- A slider in a track on a robot's base limits the swing. This part keeps it from lifting out.
- Datum: the swing axis, and the level tops of two horns on the base.
- Each horn has an M8 thread, 326 mm behind the axis and 128 mm to either side. The horns' inner faces are 220 mm apart.
- The slider is 28 mm wide and reaches from 274 to 346 mm behind the axis. It travels 60 mm each way, with its top 0.4 mm below the horn tops.
- A turning lug sweeps out to a radius of 300.2 mm, and its tip stands 3 mm higher than the horn tops.
- Blows pass sideways into the horns. Allow 200 N of lift.
- Hosed down. 400 a year.

A flat strip across both horns does the job, since the blows never reach it. It is laser cut from 4 mm S235, tumbled and powder coated.

The lug decides the front edge. The lug stands higher than the strip's underside, so the strip has to end behind its path. With the edge 306 mm from the axis there is more than 5 mm between them. From there the strip runs back to 346 mm, the slider's rear end, and so covers 40 of the slider's 72 mm.

It is 284 mm long, with two 9 mm holes 256 mm apart. The slider pushes it up, off the horns, so it spans the 256 mm between its screws: 200 N at the middle gives 200 × 256 / 4 / 107 mm³ = 120 MPa and about 1.6 mm of sag. Both are harmless here. The corners are rounded 5 mm.

The part in OpenSCAD (millimetres):

```openscad
// Stop keeper.

$fn = 96;

CLEAR_8 = 9;
TOWER_HALF = 146;
HORN_AT = 110;
DRAG_BACK = -346;
KEEPER_FRONT = -306;
KEEPER_THICK = 4;
CORNER_RADIUS = 5;
eps = 0.01;

KEEPER_SPOTS = [for (s = [1, -1]) [(DRAG_BACK + KEEPER_FRONT) / 2, s * (HORN_AT + TOWER_HALF) / 2]];

module oblong(u0, u1, v0, v1, radius) {
    translate([u0 + radius, v0 + radius])
        offset(r = radius)
            square([u1 - u0 - 2 * radius, v1 - v0 - 2 * radius]);
}

difference() {
    linear_extrude(KEEPER_THICK)
        oblong(DRAG_BACK, KEEPER_FRONT, 4 - TOWER_HALF, TOWER_HALF - 4, CORNER_RADIUS);
    for (spot = KEEPER_SPOTS)
        translate([spot[0], spot[1], -eps])
            cylinder(d = CLEAR_8, h = KEEPER_THICK + 2 * eps);
}
```
